The arm of a toy-like robot slides onto a square drive hub, and something must lock it there, look like a neat button on the shoulder, and come off for repair.

Datum: the shoulder axis at the arm's torso-side face; x outboard, z up. The hub is 8.5 mm square. A vertical slot runs right through it, from x 2.3 to 5.3 mm and 4.3 mm wide fore and aft. Above it the arm has a 3.1 × 5.6 mm opening that ends in a flat seat, centred at x 4.8, z 9 and leaning 28° outboard. Below the hub the arm is hollow to z −7, between its inner wall, which ends at x 2.3 mm, and a rib that starts at x 5.4 mm.

The worst load is a 67 N pull on the hand, taken here as straight outward along the axis. The arm swings, so nothing may rattle loose. One on each shoulder, 200,000 a year in total.

One ABS moulding does both jobs: a shallow domed oval, 8.4 × 8.8 mm, covers the opening, and a split pin under it locks the arm.

The pin is 2.8 × 4.2 mm and passes through the hub's slot. The arm bears on it above and below the hub, so it works in double shear. Each plane cuts two prongs of 1.4 × 2.8 mm, and 67 N gives 67 / 15.7 = 4.3 MPa.

Barbs of 0.6 mm spring out under the hub. To pass the slot each prong bends by 0.55 mm over a free length of nearly 10 mm, about 1.2 % strain, and the 1.4 mm slit leaves room for both. The barbs' upper flanks slope, so the cap can be pried up again.

Cap and pin are symmetrical fore and aft. Turned half round, the same piece fits the other shoulder.

The part in OpenSCAD (millimetres):

```openscad
/* Shoulder cap. The oval on the shoulder heads a split pin that holds the arm on its hub; turned round, it is the other arm's.

Drawn in place on the robot's left shoulder: the shoulder axis meets the arm's torso-side face at x 34.2, y 2, z 107; y runs aft. */

$fn = 96;

DRAFT = 0.6;  // degrees, on the cap's underside
// snap hooks: height, angle of the flank that lets go, length
BARB = 0.6;
BARB_RAMP = 55;
BARB_NOSE = 1.8;
SHOULDER_Y = 2;
SHOULDER_Z = 107;
STUB_D = 14;
STUB_SQUARE = 8.5;
CAP_AT = [39, 116];
CAP_TILT = 28;
CAP_SIZE = [4.2, 4.4];
CAP_THICK = 1.4;
CAP_DOME = 14;
CAP_PIN = [[36.6, 39.4], 4.2];
CAP_PRONG = 1.4;
SLOPE = tan(DRAFT);

inner = CAP_PIN[0][0];
outer = CAP_PIN[0][1];
wide = CAP_PIN[1];
ramp = BARB / tan(BARB_RAMP);
catch = SHOULDER_Z - STUB_SQUARE / 2 + 0.1;
flank = [
    [wide / 2, CAP_AT[1] + 2],
    [wide / 2, catch],
    [wide / 2 + BARB, catch - ramp],
    [wide / 2 + BARB, catch - ramp - 0.3],
    [wide / 2 - 0.1, catch - BARB_NOSE]
];

module on_cap_plane() {
    translate([CAP_AT[0], SHOULDER_Y, CAP_AT[1]])
        rotate([0, CAP_TILT, 0])
            children();
}

// All above the cap's seat, raised by level; fore and aft of the middle it falls by the draft (lean 1) or rises by it (lean -1).
module over_shoulder(level = 0, lean = 1) {
    reach = 15;
    side = level - lean * reach * SLOPE;
    on_cap_plane()
        rotate([90, 0, 90])
            linear_extrude(height = 2 * reach, center = true)
                polygon([[0, level], [reach, side], [reach, reach], [-reach, reach], [-reach, side]]);
}

module prong_gap() {
    gap = wide - 2 * CAP_PRONG;
    translate([0, SHOULDER_Y - gap / 2, SHOULDER_Z - STUB_D])
        cube([outer + 0.5, gap, STUB_D + STUB_SQUARE / 2 + 1]);
}

// The top of a ball, as a sector turned about its axis
module dome() {
    translate([0, 0, CAP_THICK - CAP_DOME])
        rotate_extrude()
            polygon(concat([[0, 0]], [for (a = [25:-1:0]) CAP_DOME * [sin(a), cos(a)]]));
}

module head() {
    intersection() {
        on_cap_plane()
            intersection() {
                translate([0, 0, -1])
                    linear_extrude(height = CAP_THICK + 2)
                        scale(CAP_SIZE) circle(r = 1);
                dome();
            }
        over_shoulder(0.02, -1);
    }
}

module pin() {
    difference() {
        translate([inner, SHOULDER_Y, 0])
            rotate([90, 0, 90])
                linear_extrude(height = outer - inner)
                    polygon(concat(
                        flank,
                        [for (i = [len(flank) - 1:-1:0]) [-flank[i][0], flank[i][1]]]
                    ));
        prong_gap();
        over_shoulder(0.3);
    }
}

union() {
    head();
    pin();
}
```
